- Job: takes the drive of one side of a six-wheel sewer crawler from a bevel wheel, and passes it to a road wheel and to a spur gear that drives the other axles.
- Positions are measured outward from the crawler's centre plane.
- Bevel wheel: bore 10 mm, from 9 to 22, with a 3 mm keyway.
- Two ball bearings, 12 x 24 x 6, at 26 to 32 and 40 to 46. Their outer rings slide in their seats.
- Spur gear: bore 15 mm, 7 mm wide, centred at 36, with a 3 mm keyway.
- Two-lip shaft seal for 12 mm, at 47 to 54; grit may reach its outer side. It is changed from outside with the axle in place.
- Road wheel: bore 11 mm, from 55.4 to 71, with a 3 mm keyway, held by an M5 screw.
- Torque 2.1 N m, peak 4.2 N m, at 91 rpm. Wheel load 180 N with shocks, at 56.
- 300 a year.

Everything outside the gear must pass over the outer end, so the diameters fall from 15 mm at the gear to 12 and then 11 mm. The gear's seat, 0.025 mm over size for a press fit, also gives both bearings a shoulder. It ends at 39.9, which leaves 0.1 mm of end play.

Sewage and a rubbing lip call for stainless that hardens: 420, turned, with the seal's land hardened and ground. A 20° cone from 12 to 11 mm leads the seal on, and its lips pass clear of the wheel's key seat.

Three key seats, 1.8 mm deep, carry the torque; the bevel wheel's is turned 40° from the others. On the 8.2 mm circle left beside that seat, 4.2 N m gives 39 MPa. Bending at the outer bearing is 180 N x 13 mm, or 14 MPa on 12 mm. The outer end has an M5 thread 11 mm deep.

The model, in build123d:

```python
"""Drive axle."""

from build123d import *

CUT = Mode.SUBTRACT
PITCH = {2: 0.4, 2.5: 0.45, 3: 0.5, 4: 0.7, 5: 0.8, 6: 1.0, 8: 1.0, 10: 1.0}
SLIP = 0.03
TIGHT = 0.025
END_PLAY = 0.1  # of a shaft between the shoulders of its two bearings
AXLE_BEARING = (12, 24, 6)
WHEEL_TURN = {-1: (0, 40, 50), 1: (0, 40, 230)}
AXLE_D, AXLE_END, WHEEL_KEY_AT = AXLE_BEARING[0], 71, 62.5
WHEEL_SEAT_D = 11
WHEEL_SEAT = 55.4
GEAR_SEAT_D, AXLE_TAP = 15, (5, 11)
GEAR_KEY, WHEEL_KEY = (3, 6, 1.8, 1.4), (3, 12, 1.8, 1.4)  # DIN 6885 A: width, length, depth in shaft and hub
BEVEL_BACK = 22
BEVEL_BORE = 10
BEVEL_HUB = (18, 9)
BEVEL_KEY, BEVEL_KEY_AT, BEVEL_KEY_TURN = (3, 10, 1.8, 1.4), 15.5, 90 - WHEEL_TURN[-1][2]
BODY_HALF = 32
SEAL_BOSS_OUT = 54
GEAR_ROOM = 40
KEYSEATS = [(GEAR_KEY, GEAR_SEAT_D, (BODY_HALF + GEAR_ROOM) / 2), (WHEEL_KEY, WHEEL_SEAT_D, WHEEL_KEY_AT)]
COLLAR_END = GEAR_ROOM - END_PLAY


def radial(r, z, turn=0):
    """On a round face, own z pointing away from the axis."""
    return Rot(0, 0, turn) * Location((r, 0, z), (0, 90, 0))


def panel(x0, x1, y0, y1, r=0, grow=0):
    """A rectangle with corners of radius r, grown all round."""
    with BuildSketch(mode=Mode.PRIVATE) as s:
        with Locations(((x0 + x1) / 2, (y0 + y1) / 2)):
            w, h = x1 - x0 + 2 * grow, y1 - y0 + 2 * grow
            if not r:
                Rectangle(w, h)
            elif abs(2 * (r + grow) - min(w, h)) < 1e-6:
                Circle(w / 2) if abs(w - h) < 1e-6 else SlotOverall(max(w, h), min(w, h), rotation=90 * (h > w))
            else:
                RectangleRounded(w, h, r + grow)
    return s.sketch


def prism(sketch, start, end, place=Location(), mode=Mode.ADD):
    """Extrudes a sketch from start to end along the place's z."""
    extrude(place * Pos(0, 0, start) * sketch, end - start, dir=Plane(place).z_dir, mode=mode)


def round_body(*points):
    """A solid of revolution about z through (diameter, z); a third number chamfers that corner."""
    corners = [Vector(p[0] / 2, 0, p[1]) for p in points]
    path = []
    for k, (p, corner) in enumerate(zip(points, corners)):
        near = (corners[k - 1], corners[(k + 1) % len(corners)])
        path += [corner + (n - corner).normalized() * p[2] for n in near] if len(p) > 2 else [corner]
    return Solid.revolve(Face(Wire.make_polygon(path)), 360, Axis.Z)


def turned(*points, at=(Location(),), mode=Mode.ADD):
    with Locations(*at):
        add(round_body(*points), mode=mode)


def bored(at, *steps, lead_in=0):
    """Stepped holes from each place down its z: (diameter, depth) of each step."""
    points, top = [(0, 0)], 0
    for d, depth in steps:
        points += [(d, -top), (d, -depth)]
        top = depth
    if lead_in:
        points[1:2] = [(steps[0][0] + 2 * lead_in, 0), (steps[0][0], -lead_in)]
    turned(*points, (0, -top), at=at, mode=CUT)


def tapped(at, size, depth, through=False):
    """Tapped holes; a blind one is drilled two pitches deeper."""
    bored(at, (size, depth), *([] if through else [(size - PITCH[size], depth + 2 * PITCH[size])]))


def keyseat(key, d, z, turn=0):
    wide, length, deep, _ = key
    prism(panel(-length / 2, length / 2, -wide / 2, wide / 2, wide / 2), -deep, 1, radial(d / 2, z, turn), CUT)


def axle_body(inner_end):
    """An axle from the given profile of its inner end outward. A cone of 20 degrees leads the seal onto its land."""
    seat, wheel = GEAR_SEAT_D + TIGHT, WHEEL_SEAT_D - SLIP
    turned(*inner_end, (AXLE_D, BODY_HALF), (seat, BODY_HALF, 0.3), (seat, COLLAR_END, 0.3), (AXLE_D, COLLAR_END), (AXLE_D, SEAL_BOSS_OUT), (wheel, WHEEL_SEAT), (wheel, AXLE_END, 0.6), (0, AXLE_END))
    tapped([Pos(0, 0, AXLE_END)], *AXLE_TAP)
    for place in KEYSEATS:
        keyseat(*place)


start = BEVEL_HUB[1]
with BuildPart() as p:
    axle_body([(0, start), (BEVEL_BORE - SLIP, start, 0.5), (BEVEL_BORE - SLIP, BEVEL_BACK), (AXLE_D, BEVEL_BACK, 0.3)])
    keyseat(BEVEL_KEY, BEVEL_BORE, BEVEL_KEY_AT, BEVEL_KEY_TURN)

result = p.part
```
